Between a robot's last joint and its tool flange, this part carries a camera bracket. z = 0 is the joint's output face, the tool lies toward +z, and angles count from +x.
- Joint plate: 50 mm across, 7 mm thick behind z = 0. Six radial M2.5 threads at z = −3.5, at 20° and every 60°; a 2 mm pin, 1.2 mm proud, at 130°. A rubber band 6.5 mm wide, seated on 56.2 mm, covers the screws.
- The arm's still end face, 57 mm across, is at z = −9.8. A lip seal, 55 mm outside and 1.8 mm deep in its seat, runs on it.
- Flange: bore 50 mm, from z = 13.8 to 23.2, with six M2.5 screws at z = 19.5 and a 2 mm pin slot, at the same angles.
- Bracket on +x: saddle 56.2 mm across, M2.5 screws at y = ±7, z = 3.5, with a 5.4 mm rubber cable sleeve between them, pressed into a 5 mm hole.
- A 32 mm loop of leads lies inside.
- 25 N m peak; splashes; 1,000 a year.

Everything here is round but a few cross holes, so it is turned from thick 6061 tube, slotted for the joint's pin and drilled in a jig.

One end is a socket, bored 50 mm over the joint's plate, with a counterbore at its mouth for the lip seal. The other is a spigot of 49.96 mm that enters the flange and ends at z = 23. Both take radial screws, so nothing has to be reached from the front. At 25 N m each of six screws bears 25 / (6 × 0.025) = 167 N, before the pin helps.

The bore is 38 mm, which clears the loop of leads and leaves a 6 mm wall in the spigot for the flange's M2.5 threads. Round the bracket the body is 56.2 mm across. Its two screws run parallel to x, 7 mm off centre, where the wall is about 9.5 mm thick. The cable's 5 mm hole lies between them, under the bracket.

The model, in CadQuery:

```python
"""Camera collar. Here z = 0 is the tool flange's front face, 42.5 mm beyond the joint's output face."""

import math
import cadquery as cq

WRIST = 167
SEAM_7 = 115
SLIP = 0.04
LEAD_IN, SEAM_GAP = 0.4, 0.6
CLEAR = {2: 2.4, 2.5: 2.9, 3: 3.4, 4: 4.5}  # ISO 273
SUNK_HEAD = 2.24  # ISO 10642, times the thread
SINK = 0.1  # a countersunk head lies this far under its face
PLATE = 7
SPIGOT = 9
LIP_WALL = 1
LIP_SEAT = 1.8
LIP_ROOM = 0.6
CLOCK_PIN, CLOCK_LENGTH, CLOCK_PROUD, CLOCK_SLOT = 2, 4, 1.2, 2  # a pin in a module's rim and its slot in the shell
PLATE_PIN = 2 / 3  # its place, as a share of the screws' spacing

# The small joint module
MODULE_R, ROW, BAND = 25, 6, 6.6
SCREWS, SCREW = 6, 2.5
STEP = 360 / SCREWS
ROLL_SEAM = PLATE / 2 + ROW

BAND_DEPTH = 0.4
TOOL_R = 28.5
TOOL_PLATE_Z = SEAM_7 + ROLL_SEAM - WRIST
COLLAR, COLLAR_BORE_R = 23, 19
BRACKET_BORE_Z = -39
BRACKET_SCREW_Y = 7

TOOL_TURN = 90  # the tool's x axis lies along y
FLANGE_Z = TOOL_PLATE_Z + COLLAR
COLLAR_R, FLANGE_RIM_Z = TOOL_R - BAND_DEPTH, FLANGE_Z - ROLL_SEAM + SEAM_GAP / 2
COLLAR_LAND = TOOL_PLATE_Z - PLATE / 2 - BAND / 2
OVER = 0.1  # the cutters start this far outside the surface


def broken(points):
    """A turned outline in which each corner marked (r, z, c) has a chamfer c."""
    out = []
    for before, p, after in zip(points[-1:] + points[:-1], points, points[1:] + points[:1]):
        for other in (before, after) if len(p) == 3 else (None,):
            share = p[2] / math.dist(p[:2], other[:2]) if other else 0
            out.append(tuple(v + (w - v) * share for v, w in zip(p[:2], other or p)))
    return out


def collar_outline():
    z, rim, spigot = TOOL_PLATE_Z, FLANGE_RIM_Z - COLLAR, MODULE_R - SLIP / 2
    # the mouth, with the counterbore for the lip seal
    lip_seat = [(MODULE_R, rim + LIP_SEAT, LEAD_IN), (TOOL_R - LIP_WALL, rim + LIP_SEAT), (TOOL_R - LIP_WALL, rim, LIP_ROOM)]
    return broken([*lip_seat, (TOOL_R, rim, 0.2), (TOOL_R, COLLAR_LAND), (COLLAR_R, COLLAR_LAND), (COLLAR_R, FLANGE_RIM_Z), (spigot, FLANGE_RIM_Z),
                   (spigot, z + COLLAR, LEAD_IN), (COLLAR_BORE_R, z + COLLAR, LEAD_IN), (COLLAR_BORE_R, z), (MODULE_R, z)])


def radial_hole(r, z, profile, y=0):
    """The cutter of a hole that runs inward along x from r, turned from points (depth, radius)."""
    points = [(-profile[0][0], 0), *((-depth, radius) for depth, radius in profile), (-profile[-1][0], 0)]
    return cq.Workplane("XZ", origin=(r, y, z)).polyline(points).close().revolve(360, (0, 0, 0), (1, 0, 0))


def at_angle(cutter, angle):
    return cutter.rotate((0, 0, 0), (0, 0, 1), angle)


part = cq.Workplane("XZ").polyline(collar_outline()).close().revolve(360, (0, 0, 0), (0, 1, 0))

# The slot in which the module's clocking pin slides home
pin_angle = TOOL_TURN + PLATE_PIN * STEP
clock_slot = (
    cq.Workplane("XY", origin=(MODULE_R, 0, TOOL_PLATE_Z - PLATE / 2 + 1.3))
    .rect(2 * CLOCK_SLOT, CLOCK_PIN + SLIP)
    .extrude(-SPIGOT)
    .edges("|Z")
    .fillet(CLOCK_PIN / 2)
)
part = part.cut(at_angle(clock_slot, pin_angle))

# Countersunk holes to the module's plate, and tapped holes in the spigot for the tool flange
clear, sink = CLEAR[SCREW], SUNK_HEAD * SCREW + 2 * SINK
roll = radial_hole(COLLAR_R, TOOL_PLATE_Z - PLATE / 2,
                   [(-OVER, sink / 2), (0, sink / 2), ((sink - clear) / 2, clear / 2), (COLLAR_R - MODULE_R + 0.5, clear / 2)])
flange = radial_hole(MODULE_R, FLANGE_Z - PLATE / 2, [(-OVER, SCREW / 2), (6.5, SCREW / 2)])
for k in range(SCREWS):
    angle = TOOL_TURN - STEP / 6 + k * STEP
    part = part.cut(at_angle(roll, angle)).cut(at_angle(flange, angle))

# The reamed hole for the flange's clocking pin, drilled 1 deeper
ream, pin_depth = CLOCK_PIN - 0.02, CLOCK_LENGTH - CLOCK_PROUD + 0.2
pin_drill = round(ream - 0.2, 1)
clock = radial_hole(MODULE_R, FLANGE_Z - PLATE / 2,
                    [(-OVER, ream / 2), (pin_depth, ream / 2), (pin_depth, pin_drill / 2), (pin_depth + 1, pin_drill / 2)])
part = part.cut(at_angle(clock, pin_angle))

# The camera bracket's tapped holes, and the hole for its lead
for y in (-BRACKET_SCREW_Y, BRACKET_SCREW_Y):
    part = part.cut(radial_hole(COLLAR_R, BRACKET_BORE_Z, [(-OVER, 2.5 / 2), (11, 2.5 / 2)], y))
part = part.cut(radial_hole(COLLAR_R, BRACKET_BORE_Z, [(-OVER, 5 / 2), (10, 5 / 2)]))

result = part
```
